Under a drone's wing, each rotor boom hangs on two M6 bolts, and a plate inside the boom must take their load into its shell. Lengthwise positions run aft from the wing's leading edge. The bolts are at 78 and 270 mm on the centre line, each in a sleeve with a 9.9 mm end bonded into the plate, a 20 mm shoulder above and an 18 mm washer below. Two 3 mm cross formers have their facing sides at 47.6 and 293.5, with slots 24 mm wide. The boom is about 47 mm wide inside at this level. A plug with a 13 x 58 mm body, which must float 0.5 mm each way, sits at 170 with 2.2 mm tapping screws 34 mm before and behind. One rotor at full thrust pushes 480 N into the front bolt and pulls 370 N on the rear one. Yearly need: 300.

The plate works as a short beam across the boom. With 480 N in the middle of a 47 mm span the moment is 5.6 N m. At the front bolt 35 mm of wood remain after the hole is taken off, so 6 mm plywood sees 5,640 / (35 x 6² / 6) = 27 MPa. At 4 mm it would be about 60 MPa, more than the roughly 50 that birch plywood stands along its face grain. That grain must therefore run across the boom, the short way of the plate: with it lengthwise, 6 mm would stand only about 30, hardly more than the 27.

It is laser-cut. The long edges follow the boom's inside with 0.1 mm for glue, so the load enters both shell halves along the whole length. A tab 24 mm wide at each end passes through its former.

Bolt holes are 10 mm for the sleeves' ends. The plug's opening is 14.2 x 59.2 mm, which leaves it free to float. Two rounded windows lighten the plate between plug and bolts; they stay 10 mm or more from the bolt holes, clear of shoulders and washers.

CAD program (FreeCAD, mm):

```python
"""Pylon plate. Bonded to both halves along its edges, it takes the bolts' load and closes the boom under the wing."""

import FreeCAD as App
import Part
from FreeCAD import Vector
from math import atan2, cos, hypot, pi, radians, sin, tan

GLUE, HALF_SEAM = 0.1, 0.075  # bond line, and half of the one between two formed halves
PLAY = 0.2
PLY = 3
PLY_THICK = 6
BOOM_WALL = 1.2
CROWN = tan(radians(3))  # draft on top and belly of the side-pulled halves
SMALL_PILOT = 1.6
SPACER_H = 16
PILOT_D = 10
FLOAT = 0.5  # a plug that mates unseen gives so far each way, and so carries no load
WING_Z = 428
BOOM_NOTCH = (25.5, 48)
WIRE_Y = 170
BOOM_BOLTS = (78, 270)  # y
NECK_Z = 410
PLATE_Z = WING_Z - SPACER_H  # top of the plates that the wing's sleeves stand on
BOOM_Z = 374
BOOM_A = 25
BOOM_B = 35
BOOM_FRONT = -495
BOOM_REAR = 1030
BOOM = [(y, BOOM_A, BOOM_Z - BOOM_B, top, BOOM_Z, 2, n, 0) for y, top, n in (
    (BOOM_FRONT - 10, 409, 2), (-130, 409, 2), (-80, 412, 2.2), (-35, 426, 3), (0, 444, 4.5), (48, 461, 6), (110, 466, 6),
    (290, 440, 5), (360, 428, 4), (410, 415, 2.7), (480, 409, 2), (BOOM_REAR + 10, 409, 2))]
PYLON_FORMERS = (BOOM_NOTCH[1] - 1.9, 295)


def spread(a, b, count):
    return [a + (b - a) * k / (count - 1) for k in range(count)]


def curve(points):
    spline = Part.BSplineCurve()
    spline.interpolate(Points=points, Parameters=[float(k) for k in range(len(points))])
    return spline.toShape()


def about(x, y, wide, high, radius=0.0):
    box = Part.makeBox(wide, high, 2 * PLY_THICK, Vector(x - wide / 2, y - high / 2, -PLY_THICK))
    if not radius:
        return box
    return box.makeFillet(radius, [e for e in box.Edges if e.BoundBox.ZLength > PLY_THICK])


def disc(x, y, d):
    return Part.makeCylinder(d / 2, 2 * PLY_THICK, Vector(x, y, -PLY_THICK))


def flipped(points):
    return [Vector(-p.x, p.y, 0) for p in reversed(points)]


def between(points, value, key=0):
    """The other coordinate of a polyline where coordinate key first has this value."""
    for a, b in zip(points, points[1:]):
        if min(a[key], b[key]) <= value <= max(a[key], b[key]) and a[key] != b[key]:
            return a[1 - key] + (b[1 - key] - a[1 - key]) * (value - a[key]) / (b[key] - a[key])
    raise ValueError(f"{value} lies outside the curve")


def faired(rows, at):
    """The row at a station, on curves that pass through the given rows and never overshoot them."""
    keys = [r[0] for r in rows]
    k = min(max(sum(key <= at for key in keys) - 1, 0), len(rows) - 2)
    h = keys[k + 1] - keys[k]
    t = (at - keys[k]) / h

    def slope(i, c):
        p, q = ((rows[j + 1][c] - rows[j][c]) / (keys[j + 1] - keys[j]) for j in (max(i - 1, 0), min(i, len(rows) - 2)))
        return 2 * p * q / (p + q) if p * q > 0 else 0

    return [(1 + 2 * t) * (1 - t) ** 2 * rows[k][c] + t * (1 - t) ** 2 * h * slope(k, c)
            + t * t * (3 - 2 * t) * rows[k + 1][c] + t * t * (t - 1) * h * slope(k + 1, c) for c in range(1, len(rows[0]))]


def boom_row(y):
    return faired(BOOM, y)


def hull(row, y):
    """The outside of a pod or boom half, finely, from the belly to the top: (x, z)."""
    a, belly, top, mid, n_low, n_top, lean = row(y)
    points = []
    for k in range(-80, 81):
        turn, high, n = abs(k) * pi / 160, *((top - mid, n_top) if k > 0 else (belly - mid, n_low))
        reach = (cos(turn) ** n + sin(turn) ** n) ** (-1 / n)
        rise = reach * sin(turn)
        neck = min(max(rise * high / (NECK_Z - mid), 0), 1)
        x = (a - lean * neck * neck * (3 - 2 * neck)) * reach * cos(turn)
        points.append((x, mid + rise * (high - CROWN * x * abs(rise) * (1 if k > 0 else -1))))
    return points


def contour(row, y, inset=0.0):
    """That half section, inset square to the surface."""
    here, fore, aft = (hull(row, y + d) for d in (0, -0.25, 0.25))
    points = []
    for k, (x, z) in enumerate(here):
        (x0, z0), (x1, z1) = here[max(k - 1, 0)], here[min(k + 1, len(here) - 1)]
        way = atan2(z1 - z0, x1 - x0)
        nx, nz = sin(way), -cos(way)
        slope = 2 * ((aft[k][0] - fore[k][0]) * nx + (aft[k][1] - fore[k][1]) * nz)
        depth = inset * hypot(1, slope)
        points.append((x - depth * nx + HALF_SEAM if 0 < k < len(here) - 1 else HALF_SEAM, z - depth * nz))
    return points


def plate(thick, shape, cuts):
    """A flat piece about z = 0: the shape less the cuts."""
    upper = shape.extrude(Vector(0, 0, thick / 2))
    lower = upper.translated(Vector(0, 0, -thick / 2))
    return upper.fuse(lower).removeSplitter().cut(cuts)


def slot(x, y, wide, high):
    return about(x, y, wide + PLAY, high + PLAY)


CONNECTOR_BODY, CONNECTOR_SCREWS = (13, 58), (-34, 34)


def connector_cuts(x=0.0):
    return [slot(x, WIRE_Y, *(size + 2 * FLOAT for size in CONNECTOR_BODY)), *(disc(x, WIRE_Y + y, SMALL_PILOT) for y in CONNECTOR_SCREWS)]


front, rear = PYLON_FORMERS[0] + PLY / 2, PYLON_FORMERS[1] - PLY / 2
side = [Vector(between(contour(boom_row, y, BOOM_WALL + GLUE), PLATE_Z, 1), y, 0) for y in spread(front, rear, 7)]
other = flipped(side)
rear_end = Part.makePolygon([side[-1], Vector(12, rear, 0), Vector(12, rear + PLY, 0),
                             Vector(-12, rear + PLY, 0), Vector(-12, rear, 0), other[0]])
front_end = Part.makePolygon([other[-1], Vector(-12, front, 0), Vector(-12, front - PLY, 0),
                              Vector(12, front - PLY, 0), Vector(12, front, 0), side[0]])
shape = Part.Face(Part.Wire([curve(side), *rear_end.Edges, curve(other), *front_end.Edges]))

result = plate(PLY_THICK, shape, [*connector_cuts(), *(disc(0, y, PILOT_D) for y in BOOM_BOLTS), about(0, 108, 24, 30, 10), about(0, 235, 24, 36, 10)])
Part.show(result)
```
